This panel closes the front of a 3U rack controller and carries the whole unit in the rack. Positions (x right, h up) are in mm from the middle of its front face.
- IEC 60297: 482.6×132.5, M6 slots on 465.1×57.15
- Body of 9.3 kg, centre of mass 140 behind: M4 threads at (±219.5,±49) and (−17.5,±35.75), screwed from the front with flush heads
- Two handles: M4 threads at (±231,±57), screwed from behind, flush; 200 N pull each
- Display at (−139.5,28.5): view 96×24, frame 107×35 starting 4.2 behind the face, board holes on 115×37; clear pane 124×46×1 with 2.5 mm corners, flush in front
- Key stack 102×36×1.2 with 2.5 mm corners at (−78,−19.8), flush; its plug, 25×9, passes rearwards at (−52,−12)
- Overlay 188×126 at (−119,0), glued on
- Earth stud M4 behind (−36,25)
- Room air, 5 to 40 °C; 400 a year

Flush screws from both faces and two shallow pockets call for solid plate, milled from 6061-T6 and powder coated. The holes for the earth stud and the display's standoffs, and the faces around them, are masked from the powder: these parts are clinched into bare metal, and the stud earths the panel through it. At 400 a year this needs no mould or die.

Thickness is 4 mm. The 9 mm countersinks go 2.25 mm deep and leave a 1.75 mm land; the deepest pocket leaves 2.8 mm.

Half of one handle's pull, 100 N, acts within 14 mm of the nearest body screw. On an 11 mm strip of full plate beside that countersink, 1,400 / (11 × 4² / 6) gives 48 MPa, low for this alloy. The unit's weight presses the panel's top against the rack and puts at most 12.8 N·m / 57 mm = 225 N on the lower pair of rack screws.

The pockets have 0.2 mm play all round and 2.7 mm corners, the windows 3 mm corners, all within reach of ordinary cutters. The key stack's plug window is 28 × 11 mm, which clears the corners of the square 25 × 9 mm plug by 0.5 mm; at 26 × 9.5 mm the window's round corners would foul them by 0.7 mm each. The stack's backing film needs the same 28 × 11 mm opening, which is asked of its designer. The display window is 101 × 28 mm: larger than the view, so its edge stays hidden, and smaller than the frame behind. The display's standoffs are pressed in under the pane, so none of its screws shows.

CAD program (FreeCAD, mm):

```python
"""Front panel."""

import FreeCAD as App
import Part
from FreeCAD import Vector

PANEL_W, PANEL_H, PANEL_T, PANEL_R = 482.6, 132.5, 4, 0.5  # IEC 60297, 3U
RACK_PITCH, RACK_SLOT = (465.1, 57.15), (10.3, 7)  # IEC 60297, for M6
CLEAR = {3: 3.4, 4: 4.5, 6: 6.6}
CLINCH_HOLE = {3: 4.2, 4: 5.4, 6: 8.7}
COUNTERSINK = 9  # countersink for ISO 10642 M4


def grid(dx, dy, at=(0, 0)):
    return [(at[0] + i * dx / 2, at[1] + j * dy / 2) for i in (-1, 1) for j in (-1, 1)]


PORT_X = 219.5
PORT_H = 49
PORTS = grid(2 * PORT_X, 2 * PORT_H)
HANDLE_X = 233
HANDLE_HOLES = [(-2, -57), (-2, 57)]
HANDLE_SCREWS = [(s * (HANDLE_X + x), h) for s in (-1, 1) for x, h in HANDLE_HOLES]
FILM_R = 2.5
POCKET_PLAY = 0.2
SPACER_T = 0.2
KEY_TOP = -6
KEY_ROW = 13.8
KEYBOARD_AT, KEYBOARD, KEYBOARD_T, BACKING_T = (-78, KEY_TOP - KEY_ROW), (102, 36), 0.8, 0.2
KEYBOARD_POCKET = SPACER_T + KEYBOARD_T + BACKING_T
TAIL_AT, TAIL_WINDOW, WINDOW_R = (-52, -12), (28, 11), 3  # round corners clear the square 25 x 9 plug
LCD_AT = (-139.5, 28.5)
PANE, PANE_T = (124, 46), 1
LCD_WINDOW = (101, 28)
LCD_HOLES = grid(115, 37, LCD_AT)
WALL_SCREWS = [(-17.5, -35.75), (-17.5, 35.75)]
FRONT_STUD = (-36, 25)
OVER = 1  # cutters run past the faces by this much


def rounded_block(at, size, r, bottom, top):
    """Block centred on a point, with round upright edges."""
    corner = Vector(at[0] - size[0] / 2, at[1] - size[1] / 2, bottom)
    block = Part.makeBox(size[0], size[1], top - bottom, corner)
    middle = (bottom + top) / 2
    upright = [e for e in block.Edges if abs(e.CenterOfMass.z - middle) < 1e-6]
    return block.makeFillet(r, upright)


def slot(at, size):
    """Cutter for a slot along x, by its overall size."""
    x, y = at
    r = size[1] / 2
    c = size[0] / 2 - r
    z = -PANEL_T - OVER
    a, b = Vector(x - c, y - r, z), Vector(x + c, y - r, z)
    d, e = Vector(x + c, y + r, z), Vector(x - c, y + r, z)
    outline = Part.Wire([
        Part.LineSegment(a, b).toShape(),
        Part.Arc(b, Vector(x + c + r, y, z), d).toShape(),
        Part.LineSegment(d, e).toShape(),
        Part.Arc(e, Vector(x - c - r, y, z), a).toShape(),
    ])
    return Part.Face(outline).extrude(Vector(0, 0, PANEL_T + 2 * OVER))


def holes(points, d):
    """Cutters for round holes through the panel."""
    return [Part.makeCylinder(d / 2, PANEL_T + 2 * OVER, Vector(x, y, -PANEL_T - OVER)) for x, y in points]


def window(at, size, r):
    """Cutter for a round-cornered opening through the panel."""
    return rounded_block(at, size, r, -PANEL_T - OVER, OVER)


def countersunk(at, z, direction):
    """Cutter for a 90 degree countersunk M4 hole, from the face at z."""
    start = Vector(at[0], at[1], z)
    hole = Part.makeCylinder(CLEAR[4] / 2, PANEL_T + OVER, start, direction)
    sink = Part.makeCone(COUNTERSINK / 2, 0, COUNTERSINK / 2, start, direction)
    return hole.fuse(sink)


panel = rounded_block((0, 0), (PANEL_W, PANEL_H), PANEL_R, -PANEL_T, 0)

openings = [slot(at, RACK_SLOT) for at in grid(*RACK_PITCH)]
openings.append(window(LCD_AT, LCD_WINDOW, WINDOW_R))
openings.append(window(TAIL_AT, TAIL_WINDOW, WINDOW_R))
openings += holes(LCD_HOLES, CLINCH_HOLE[3])
openings += holes([FRONT_STUD], 4)
for cutter in openings:
    panel = panel.cut(cutter)

for at, size, depth in ((LCD_AT, PANE, PANE_T), (KEYBOARD_AT, KEYBOARD, KEYBOARD_POCKET)):
    pocket = [s + 2 * POCKET_PLAY for s in size]
    panel = panel.cut(rounded_block(at, pocket, FILM_R + POCKET_PLAY, -depth, OVER))

for at in PORTS + WALL_SCREWS:
    panel = panel.cut(countersunk(at, 0, Vector(0, 0, -1)))
for at in HANDLE_SCREWS:
    panel = panel.cut(countersunk(at, -PANEL_T, Vector(0, 0, 1)))

result = panel
Part.show(result)
```
